- Makes and breaks the current in a 400 V hand-operated switch. Each of three poles closes through two facing pairs in series: 12 tips a switch, 360,000 a year.
- Half sit on fixed brass plates, half on moving copper bridges. Both are 2 mm thick, with a 2.5 mm hole for the tip. The nearest plate edge is 2.9 mm from the hole's centre.
- Closed, the facing plates must stand 1.8 mm apart. The bridge can follow 0.7 mm of wear per pair.
- Behind the bridge stands an 11 mm wide spring, its axis 7.4 mm from the hole's centre; the tips must keep it centred along the bridge. Across the bridge, a plastic fork 11.4 mm wide holds it. Behind the brass plate 0.7 mm is free.
- Force: 10.5 N per pair. The bridge may tilt slightly.
- Current: 63 A continuous, 1,600 A for one second, and motors up to 15 kW, switched at hand speed.
- Surrounding air: −25 to +55 °C.

Silver carries the current, and nickel makes it harder to weld and slower to burn away. The two metals hardly alloy, so mixed powder is pressed, sintered, extruded and drawn to wire. The tip is headed from the wire, then riveted into its plate.

The head is 5 mm across, 0.4 mm inside the nearest plate edge. Its seat round the shank is 14.7 mm², or 63 / 14.7 = 4.3 A/mm² even if the shank carries nothing.

Each head is 0.9 mm high, so a facing pair gives the 1.8 mm spacing. If both wear equally through the 0.7 mm allowance, 0.55 mm is left at the middle of each. The face is crowned by 0.2 mm, which keeps the contact spot near the middle when the bridge tilts.

The 2.5 mm shank fills the hole, and its end is upset to 3.4 mm across and 0.5 mm high. That fits the 0.7 mm behind the brass. On the bridge it leaves 0.2 mm to the spring, so two tips centre it along the bridge.

The 1,600 A second is still to be tested.

The part in CadQuery (millimetres):

```python
"""Contact tip. A crowned contact rivet"""

import math
import cadquery as cq

CONTACT_T = 2
TIP_D = 5
TIP_H = 0.9
CROWN = 0.2
TIP_SHANK = 2.5
UPSET_D = 3.4
UPSET_H = 0.5
riveted = True

# radius of the crown, and a point halfway out along it
crown_r = ((TIP_D / 2) ** 2 + CROWN**2) / (2 * CROWN)
mid_x = TIP_D / 4
mid_z = TIP_H - crown_r + math.sqrt(crown_r**2 - mid_x**2)

head = (
    cq.Workplane("XZ")
    .lineTo(TIP_D / 2, 0)
    .lineTo(TIP_D / 2, TIP_H - CROWN)
    .threePointArc((mid_x, mid_z), (0, TIP_H))
    .close()
    .revolve(360, (0, 0, 0), (0, 1, 0))
)

shank = cq.Workplane("XY").circle(TIP_SHANK / 2).extrude(-CONTACT_T)

d = UPSET_D if riveted else TIP_SHANK
upset = (
    cq.Workplane("XY", origin=(0, 0, -CONTACT_T))
    .circle(d / 2)
    .extrude(-UPSET_H * (UPSET_D / d) ** 2)
)

result = head.union(shank).union(upset)
```
